- Job: tie together the two long rails that carry a moulding machine's sliding platens, so that they keep their spacing and don't roll inwards.
- Datum: the machine's centreline at the rails' mid-height.
- Rails: box sections 150 wide and 100 high, centred 285 mm to each side. Their inner faces stand 210 mm from the datum and are flat but for 16 mm corner radii.
- Stations: two, 1,160 mm apart along the rails, each above a pair of posts 120 mm wide, centred 300 mm to each side. Stay within the posts' width.
- Load: take 10 kN down on each rail, acting 265 mm from the datum.
- Environment: indoors, oil mist, painted with the frame.
- Quantity: 3,000 a year.

The load acts 35 mm inside the posts' centres and tries to roll each rail inwards with 10 kN x 35 mm = 350 N m. A 100 x 100 x 6 mm box has a section modulus of about 62,000 mm³, so it sees only 6 MPa. Stress doesn't set the size; the rails do. At 100 mm high the member covers the whole flat part of each rail's inner face, and its top and bottom lie flush with the rails. It also stays inside the 120 mm posts.

The length is 420 mm, the distance between the rails' inner faces, with both ends cut square. S235 box section is sawn to length and welded in. The upright walls take fillet welds along the flat of the rail, which is 68 mm high. The top and bottom walls lie beyond it, over the corner radii, with a gap that grows from 3.5 mm at the wall's inside to 16 mm at its outside. A fillet won't close that, so these two walls take flare-bevel groove welds, filled no higher than flush with the rails. It needs no holes and no machining, and either end can go to either rail.

CAD program (CadQuery, mm):

```python
"""Upper cross member."""

import cadquery as cq

CROSS_W, CROSS_WALL = 100, 6
CLAMP_RAIL_W, CLAMP_RAIL_Y = 150, 285


def box_section(w, h, wall, length):
    """A square tube along y, centred on the origin, with rounded corners."""
    outer = cq.Workplane("XY").box(w, length, h).edges("|Y").fillet(2 * wall)
    inner = cq.Workplane("XY").box(w - 2 * wall, length, h - 2 * wall).edges("|Y").fillet(wall)
    return outer.cut(inner)


result = box_section(CROSS_W, CROSS_W, CROSS_WALL, 2 * CLAMP_RAIL_Y - CLAMP_RAIL_W)
```
